The carrier joins a ball nut to an actuator's hollow rod and slides in the body tube. 3,000 a year, greased.

Datum: the face where the rod's end seats.
- Rod: 30 mm outside, M27 x 1 inside, 16 mm deep.
- Ball nut, from the rear: 24 mm body reaching 27 mm ahead of a 40 x 8 mm flange, whose two flats, 30 mm apart, face the bars and clear them; four M4 screws on 32 mm, heads 4 mm high; oil hole 14.5 mm ahead of the flange. The 12 mm screw passes through.
- Tube: 52 mm bore, 169.5 mm between end stops, for 105 mm of travel.
- Two 6 mm bars, 21 mm off the axis, run in plastic shoes 16 x 10 x 7.8 mm.
- A split plastic ring, 49 mm inside and 8 mm wide, guides the rear.
- A 6 x 6 mm grease nipple sits 37 mm behind the datum. The tube's plug, 9 mm across and centred 39.5 mm behind the front end stop, reaches 1.2 mm inward.
- 873 N axially, 20 N m.

Stops and travel leave 169.5 - 105 = 64.5 mm of length. A threaded spigot reaches 14 mm further into the rod. Its thinnest section, 25.4 over 20 mm, has 193 mm², so 873 N makes 4.5 MPa. Aluminium 6061 is ample and keeps the moving mass low. The part is turned from billet, then milled and drilled, and anodised against wear.

The nut's flange seats at 51.5 mm, which brings its oil hole under the nipple at 37 mm. Behind it a 13 mm skirt surrounds flange and screw heads, so the skirt meets the end stop and the screws do not.

Grooves 7 mm wide clear the bars. Pockets from 34 to 50 mm hold the shoes. The ring's groove starts at 47 mm, so the ring overlaps the shoes and keeps them in. The outside is 50.8 mm at the rear but 46 mm or less ahead of 45 mm, where it passes the tube's plug.

The part in build123d (millimetres):

```python
"""Nut carrier."""

import math
from build123d import *

STROKE = 100
OVERTRAVEL = 2.5
LEAD_IN, EDGE = 0.5, 0.3  # chamfers at seats and at plain edges
TUBE_FREE = 155.5
TUBE_SEAT = 10
TUBE_L = TUBE_FREE + 2 * TUBE_SEAT
BUMPER_T = 3
ROD_THREAD = 27
CARRIER_L = TUBE_L - 2 * BUMPER_T - STROKE - 2 * OVERTRAVEL
CARRIER_D, CARRIER_NOSE_D, CARRIER_NOSE_L, CARRIER_BORE = 50.8, 40, 30, 20
WAIST_D, WAIST_END = 46, 45  # passes under the grease plug
SKIRT_BORE, SKIRT_L = 42, 13
CARRIER_SPIGOT_L, CARRIER_RELIEF_D, CARRIER_RELIEF_L = 14, 25.4, 2
CARRIER_SEAT = CARRIER_L - SKIRT_L
SLOT_W, SLOT_FLOOR_R = 7, 17.4  # grooves that clear the guide bars
SHOE_L = 16
SHOE_W = 10
SHOE_R = 2.2
SHOE_AT = 42
SHOE_FLOOR_R = 16
WEAR_RING_W = 8
WEAR_RING_AT = 47
WEAR_GROOVE_D = 49
WEAR_GROOVE_W = WEAR_RING_W + 0.3
NIPPLE_D = 6
NIPPLE_L = 6
NIPPLE_AT = 37
DUCT_D = 2.5
NUT_D = 24
NUT_L = 35
NUT_FLANGE_T = 8
NUT_PCD = 32
NUT_SCREW = 4
NUT_TAP_DEPTH = 12


def chamfered(*points):
    """An outline of (diameter, z) points; a third number chamfers that corner."""
    outline = []
    for k, (d, z, *size) in enumerate(points):
        for d2, z2, *_ in (points[k - 1], points[k + 1]) if size else ():
            share = size[0] / math.hypot((d2 - d) / 2, z2 - z)
            outline.append((d + (d2 - d) * share, z + (z2 - z) * share))
        if not size:
            outline.append((d, z))
    return outline


def section(outline):
    """The half section inside an outline, to be revolved about Z."""
    with BuildSketch(Plane.XZ) as half:
        Polygon(*[(d / 2, z) for d, z in outline], align=None)
    return half.sketch


CARRIER_OUTSIDE = chamfered(
    (0, -CARRIER_SPIGOT_L), (ROD_THREAD, -CARRIER_SPIGOT_L, 0.8), (ROD_THREAD, 0), (CARRIER_NOSE_D, 0, EDGE),
    (CARRIER_NOSE_D, CARRIER_NOSE_L), (WAIST_D, CARRIER_NOSE_L, LEAD_IN), (WAIST_D, WAIST_END), (CARRIER_D, WAIST_END, LEAD_IN),
    (CARRIER_D, CARRIER_L, LEAD_IN), (0, CARRIER_L))
CARRIER_INSIDE = chamfered(
    (CARRIER_D, CARRIER_L), (SKIRT_BORE, CARRIER_L, LEAD_IN), (SKIRT_BORE, CARRIER_SEAT), (NUT_D, CARRIER_SEAT, LEAD_IN),
    (NUT_D, CARRIER_SEAT - NUT_L + NUT_FLANGE_T - 1), (CARRIER_BORE, CARRIER_SEAT - NUT_L + NUT_FLANGE_T - 1))


def bore(outline):
    """The room inside a bore's outline, whose first point lies on the face beside its mouth."""
    return section([(0, outline[0][1]), *outline[1:], (0, outline[-1][1])])


def radial(d, z, count, start=0):
    """Places round a barrel, each with its Z pointing outward."""
    return [Rot(0, 0, start + 360 * k / count) * Pos(d / 2, 0, z) * Rot(0, 90, 0) for k in range(count)]


def groove(floor_d, outside_d, start, width):
    return section([(floor_d, start), (outside_d + 1, start), (outside_d + 1, start + width), (floor_d, start + width)])


def shoe_places():
    return radial(2 * SHOE_FLOOR_R, SHOE_AT, 2, 90)


with BuildPart() as carrier:
    revolve(section(CARRIER_OUTSIDE), Axis.Z)
    revolve(groove(CARRIER_RELIEF_D, ROD_THREAD, -CARRIER_RELIEF_L, CARRIER_RELIEF_L), Axis.Z, mode=Mode.SUBTRACT)
    revolve(groove(WEAR_GROOVE_D, CARRIER_D, WEAR_RING_AT, WEAR_GROOVE_W), Axis.Z, mode=Mode.SUBTRACT)
    revolve(bore(CARRIER_INSIDE), Axis.Z, mode=Mode.SUBTRACT)
    Hole(CARRIER_BORE / 2)
    with Locations((0, 0, CARRIER_SEAT)), PolarLocations(NUT_PCD / 2, 4, 45):
        Hole(NUT_SCREW / 2, NUT_TAP_DEPTH)
    with PolarLocations(SLOT_FLOOR_R, 2, 90):
        Box(CARRIER_D, SLOT_W, CARRIER_L, align=(Align.MIN, Align.CENTER, Align.MIN), mode=Mode.SUBTRACT)
    with BuildSketch(*[Plane(place) for place in shoe_places()]):
        RectangleRounded(SHOE_L, SHOE_W, SHOE_R)
    extrude(amount=CARRIER_D / 2, mode=Mode.SUBTRACT)
    with Locations(*radial(WAIST_D, NIPPLE_AT, 1)):
        Hole(NIPPLE_D / 2, NIPPLE_L)
        with Locations((0, 0, -NIPPLE_L)):
            CounterSinkHole(DUCT_D / 2, NIPPLE_D / 2, NIPPLE_L, 118)

result = carrier.part
```
